The battery boxes of a rescue drone are opened after every flight, by hand and often in rain. The box itself is a sheet-metal pan with a back, two ends and a floor: 474 mm long, 231 mm high and 66.5 mm deep, with only a narrow lip along its top. Your part closes the front and the roof. The pan has M5 threads 120 mm either side of its middle: two in the top lip, 13 mm from the back, and two in the floor, 54 mm from the back. At both ends it hangs by ears that rise through the roof line between 18 and 63 mm from the back, with screw heads reaching 5 mm inward. The battery has a sealed case and is held separately, so only rotor wash and rain load this part. Twelve are needed a year.

One folded sheet covers both open sides: a front, a roof 65 mm deep that covers the pan's top lip, and a 25 mm lip that hooks under the floor. The pan's own ends close the sides, so there are no corners to weld.

With hardly any load, 1.5 mm 5052 is enough; the two folds stiffen the long front. It is laser-cut and folded with a 1.5 mm inner radius.

Thumb screws go in from above and below, which needs no tool. Their holes are 6 mm for M5, so the cover still goes on when the folds are slightly out. The roof's end edges are cut back by 6 mm from just behind the front, which clears the ears and their screw heads. That leaves a 4.5 mm slot at each end of the roof, where some rain gets in; the battery's sealed case can take it. The cover comes straight off outward once the four screws are out.

CAD program (OpenSCAD, mm):

```openscad
// Battery cover, lying on its front: the outer face is on z = 0, the pan's back is at z = 68, and y points up to the roof.

$fn = 96;
eps = 0.1;

BOTH = [1, -1];
CLEAR_M5 = 5.5;
RIVET_NUT_HEAD = 1.5;  // M6, head height
BEARER_W = 30;
LEG_BEARER_W = 80;
MIDDLE_BEARER_Y = 115;
LEG_BEARER_Y = 650;
SHEET_T = 1.5;
SETBACK = 2 * SHEET_T;  // every bend has an inner radius of one thickness
BOX_DEPTH = 68;
BOX_BOTTOM = 624;
BOX_TOP = 858;
SHIM_T = 1.5;  // between each end of the pan and the bar it hangs from
BOX_FROM = MIDDLE_BEARER_Y + BEARER_W / 2 + RIVET_NUT_HEAD + SHIM_T;
BOX_TO = LEG_BEARER_Y - LEG_BEARER_W / 2 - RIVET_NUT_HEAD - SHIM_T;
BOX_L = BOX_TO - BOX_FROM;
BOX_H = BOX_TOP - BOX_BOTTOM;
PAN_LIP = 22;
COVER_SCREW_Y = 120;
COVER_SCREW_DEPTH = [[1, 13], [-1, 54]];  // M5, on top and underneath
COVER_FLAT_H = BOX_H - 2 * SETBACK;
COVER_TOP_FLANGE = BOX_DEPTH - 2 * SETBACK;

function arc(centre, r, from, to, steps = $fn / 4) =
    [for (i = [0 : steps]) let (a = from + (to - from) * i / steps) centre + r * [cos(a), sin(a)]];

// The folded sheet from its end: x is up to the roof, y is the depth.
module cover_section() {
    bottom = [-COVER_FLAT_H / 2, SETBACK];
    top = [COVER_FLAT_H / 2, SETBACK];
    inner = SETBACK - SHEET_T;
    polygon(concat(
        [bottom + [-SETBACK, PAN_LIP]],
        arc(bottom, SETBACK, 180, 270),
        arc(top, SETBACK, 270, 360),
        [top + [SETBACK, COVER_TOP_FLANGE], top + [inner, COVER_TOP_FLANGE]],
        arc(top, inner, 360, 270),
        arc(bottom, inner, 270, 180),
        [bottom + [-inner, PAN_LIP]]
    ));
}

module cover() {
    difference() {
        rotate([90, 0, 90])
            linear_extrude(BOX_L, center = true)
                cover_section();

        for (screw = COVER_SCREW_DEPTH, k = BOTH)
            translate([k * COVER_SCREW_Y, screw[0] * (BOX_H - SHEET_T) / 2, BOX_DEPTH - screw[1]])
                rotate([90, 0, 0])
                    cylinder(d = CLEAR_M5 + 0.5, h = SHEET_T + 2 * eps, center = true);

        // room for the pan's ears and their screws
        for (way = BOTH)
            translate([way * BOX_L / 2 - 6, BOX_H / 2 - 5, SETBACK + 1])
                cube([12, 10, BOX_DEPTH]);
    }
}

cover();
```
